Please design the ring that sets the distance between stator discs in the six lower stages of a turbomolecular pump. Six go into each pump, 18,000 a year.

The discs are 0.5 mm thick and 67.8 mm across, come in two loose halves, and repeat every 5.7 mm. Your ring stands on a disc's rim, keeps the halves together and centred, and carries the next disc. The rims are solid from 63.7 mm outward, except for notches that reach in to 65.6 mm. Through these, gas from behind the rings must get back to the blades.

The lowest disc lies on a step of the pump's base, 67.8 mm across and 1.3 mm high. Further rings stack on yours with the same joint. All slide into a 70 mm casing bore, and a spring clamps the stack with 180 N.

Inside the ring, blade tips 64 mm across run at 90,000 rpm, in high vacuum.

The ring has to hold two loose half discs as one, so it nests. A lip of 68 mm bore and 1.3 mm depth closes round the disc and then 0.8 mm of the step beneath. The ring's own top has the same step, 67.8 mm across and 1.3 mm high, for the next one.

The lip ends 0.5 mm above the shoulder below it. The 180 N therefore passes only through the disc's rim, and the halves can't work loose.

The 65 mm bore clears the blade tips by 0.5 mm. Its lower edge has a 0.6 mm chamfer, which opens it to 66.2 mm and uncovers the inner ends of the rim's notches, so trapped gas can escape. Outside, 69.92 mm leaves 0.04 mm all round in the casing.

Every shape is round, so the ring is turned complete from aluminium 6061-T6 tube. Its top face and the seat inside the lip, which rests on the disc, must be parallel and 5.2 mm apart, because errors add up along the stack and eat into the blade gaps.

CAD program (FreeCAD, mm):

```python
"""Lower spacer."""

import FreeCAD as App
import Part
from FreeCAD import Vector

EDGE = 0.3
SLIP = 0.04  # play of a locating fit

HEIGHT = 5.7
STACK_D = 70
SPACER_BORE = 65
SPACER_D = STACK_D - 2 * SLIP
NEST_D, NEST_BORE, NEST_H = 67.8, 68, 1.3  # each spacer's lip closes round a stator and the step under it
STATOR_T = 0.5
NOTCH_CHAMFER = 0.6  # gas that creeps up behind the spacers returns to the blades through the notched rims

# Heights count from the underside of its stator.
top, foot = HEIGHT, STATOR_T - NEST_H

# Half section: out, up the outside, down the inside
points = [
    Vector(NEST_BORE / 2, 0, foot),
    Vector(SPACER_D / 2, 0, foot),
    Vector(SPACER_D / 2, 0, top - NEST_H - EDGE),
    Vector(SPACER_D / 2 - EDGE, 0, top - NEST_H),
    Vector(NEST_D / 2, 0, top - NEST_H),
    Vector(NEST_D / 2, 0, top),
    Vector(SPACER_BORE / 2, 0, top),
    Vector(SPACER_BORE / 2, 0, STATOR_T + NOTCH_CHAMFER),
    Vector(SPACER_BORE / 2 + NOTCH_CHAMFER, 0, STATOR_T),
    Vector(NEST_BORE / 2, 0, STATOR_T),
]
half_section = Part.Face(Part.makePolygon(points + points[:1]))

result = half_section.revolve(Vector(0, 0, 0), Vector(0, 0, 1), 360)
Part.show(result)
```
